Please design the moving part of a bypass valve for helium with traces of oil. It must open when the pressure under it exceeds that above by 18 bar, and close tightly again, for years.

Heights are from the seat's land, an upright stainless ring 4.5 mm inside and 5.5 outside. The poppet slides in a 16 mm bore in brass, which ends at 19.7, where the wider hole for the stop's thread begins. Gas that passes the seat leaves sideways through an 11 mm gallery, whose opening spans heights 1 to 12. A coil spring, 12 mm outside and 27 long when fitted, presses down with 35 N; its upper end lies at 41. The stop above is at 26, and the valve needs 3.5 mm of lift. The room round the spring is otherwise closed.

Gas is normally below 40 °C, 110 °C at worst. 400 are needed a year.

To seal on a narrow steel land, the face should be softer than the land, yet hardly creep. PEEK does that, slides well on brass and bears 110 °C. The spring presses it on the land with 35 N / 7.9 mm² = 4.5 MPa.

The poppet is 22.5 mm long, which leaves the 3.5 mm of lift. Its 12 mm nose leaves 2 mm all round for gas to reach the gallery. Just above the gallery it widens to a 15.9 mm guide, 10 mm long. Less its chamfer, 6.9 mm of that stand in the bore when the valve is shut, and 3.4 mm at full lift. With a friction of 0.3 it would jam there only under a force 3.4 / (2 × 0.3) = 5.7 mm off the axis, and the spring's push lies nearer than that. PEEK grows more than brass, and at 110 °C about 0.06 mm of the 0.1 mm play is left.

The spring stands in a 12.5 mm pocket whose floor lies 14 mm above the face. A 4 mm duct and a 3 mm cross hole join this room to the gallery. Without them gas could leave the room only past the guide, and the valve would open late.

The model, in FreeCAD:

```python
"""Valve poppet. The bypass: its spring room lies open to the low side."""

import FreeCAD as App
import Part
from FreeCAD import Vector

UP = Vector(0, 0, 1)
DOWN = Vector(0, 0, -1)
RIGHT = Vector(1, 0, 0)
POPPET_BORE = 16
POPPET_PLAY = 0.1
POPPET_NOSE_D, POPPET_NOSE_L, POPPET_L, POPPET_FLOOR, SPRING_POCKET_D = 12, 12.5, 22.5, 14, 12.5
POPPET_VENT_D, POPPET_VENT_Z, POPPET_DUCT_D, POPPET_DUCT_END = 3, 7.5, 4, 5.5


def rod(d, start, way, length):
    return Part.makeCylinder(d / 2, length, start, way)


def drill(d, start, way, depth):
    """A blind hole that ends in the drill's point."""
    point = Part.makeCone(d / 2, 0, 0.3 * d, start + way * depth, way)
    return rod(d, start, way, depth).fuse(point)


def disc(d, z0, z1):
    return rod(d, Vector(0, 0, z0), UP, z1 - z0)


def poppet_body(play, duct):
    """The spring room breathes through the duct."""
    body = disc(POPPET_BORE - play, POPPET_NOSE_L, POPPET_L)
    body = body.makeChamfer(0.3, [e for e in body.Edges if isinstance(e.Curve, Part.Circle)])
    body = body.fuse(disc(POPPET_NOSE_D, 0, POPPET_NOSE_L)).removeSplitter()
    body = body.cut(disc(SPRING_POCKET_D, POPPET_FLOOR, POPPET_L))
    return body.cut(drill(duct, Vector(0, 0, POPPET_FLOOR), DOWN, POPPET_FLOOR - POPPET_DUCT_END))


poppet = poppet_body(POPPET_PLAY, POPPET_DUCT_D)
poppet = poppet.cut(rod(POPPET_VENT_D, Vector(-POPPET_NOSE_D, 0, POPPET_VENT_Z), RIGHT, 2 * POPPET_NOSE_D))

result = poppet.removeSplitter()
Part.show(result)
```
